One piece a year is needed to close the top of a vertical plastic pipe and hold a rotor's upper bearing in it. The pipe is 89 mm outside and 83 inside, with three 4.5 mm holes at 120°, 11 mm below its sawn end. Measured down from that end, the bearing (15 × 32 × 9 mm) lies from 9 to 18 mm, but it must be free to move 1.5 mm up or down, because pipe and shaft differ in length and in growth with warmth. A rotating flange of 32 mm diameter reaches 2 mm below the pipe's end, and the rotor's underside turns 6 mm above it. Between flange and bearing the shaft is 20 mm in diameter. The side load is about 20 N, and the shaft turns at 30 rpm.

The bearing has to slide in its seat yet stay centred in the pipe, so seat and spigot should be turned true to each other. I turn the housing from 6061 and anodise it. A film 0.01 mm thick narrows a bore by about 0.01 mm, so a seat turned to 32.00 would end at 31.99 and could grip the bearing instead of letting it slide. I therefore turn the seat to 32.02 mm, as modelled below, which leaves about 32.01. It must measure 32.000 to 32.025 mm (H7) after anodising.

The spigot is 82.4 mm across and 24 long, which leaves 0.3 mm all round in the pipe. A 4 mm flange rests on the sawn end and stays 2 mm under the rotor. Three M4 holes are tapped radially into the spigot to meet the pipe's holes.

Inside, the 32 mm seat runs between a shoulder and a circlip groove 12 mm apart. The 9 mm bearing therefore floats by 3 mm in all, 1.5 each way. From above, a recess of 36 mm diameter and 9 mm depth swallows the rotating flange, with 2 mm of air round it and 3 below. A 27 mm opening passes the shaft.

The part in CadQuery (millimetres):

```python
"""Upper housing. The bearing floats by 1.5 each way, for the saw cuts and the warmth of the plastic column.
z = 0 is the flange's top face, 4 above the pipe's sawn end, and z runs down into the pipe."""

import math
import cadquery as cq

ROTOR_BEARING = (15, 32, 9, 20.4)  # 6002-2RS
SLIDE_FIT = 0.02  # on the seat's diameter as turned; anodising takes about 0.01 of it, and the seat must then measure H7
LEAD_IN = 0.5
COLUMN_D = 89
SPIGOT_D, COLUMN_SCREW, COLUMN_SCREW_AT = 82.4, 11, (60, 180, 300)
UPPER_FLANGE = 4
SPIGOT_L = 24
UPPER_RECESS = (36, 9)
UPPER_SEAT = (11.5, 23.5)
SHOULDER_D = 27
RING_GROOVE = (33.7, 1.3)


def polar(r, angle):
    return r * math.cos(math.radians(angle)), r * math.sin(math.radians(angle))


def housing_outside(rim):
    r, end = SPIGOT_D / 2, rim + SPIGOT_L
    return [(r - 1, end), (r, end - 1), (r, rim), (COLUMN_D / 2, rim), (COLUMN_D / 2, LEAD_IN), (COLUMN_D / 2 - LEAD_IN, 0)]


def housing_screw_holes(body, rim):
    for angle in COLUMN_SCREW_AT:
        outward = cq.Plane(origin=(0, 0, rim + COLUMN_SCREW), xDir=(0, 0, 1), normal=(*polar(1, angle), 0))
        for d, depth in ((4, 9), (3.3, 12)):  # M4
            body = body.cut(cq.Workplane(outward).workplane(offset=SPIGOT_D / 2 - depth).circle(d / 2).extrude(depth + 1))
    return body


seat, groove, recess, floor = (ROTOR_BEARING[1] + SLIDE_FIT) / 2, RING_GROOVE[0] / 2, UPPER_RECESS[0] / 2, UPPER_RECESS[1]
(shoulder, ring), end = UPPER_SEAT, UPPER_FLANGE + SPIGOT_L
inside = [(recess, 0), (recess, floor), (SHOULDER_D / 2, floor), (SHOULDER_D / 2, shoulder), (seat, shoulder), (seat, ring), (groove, ring),
          (groove, ring + RING_GROOVE[1]), (seat, ring + RING_GROOVE[1]), (seat, end - LEAD_IN), (seat + LEAD_IN, end)]
part = (
    cq.Workplane("XZ")
    .polyline(inside + housing_outside(UPPER_FLANGE))
    .close()
    .revolve(360, (0, 0, 0), (0, 1, 0))
)

result = housing_screw_holes(part, UPPER_FLANGE)
```
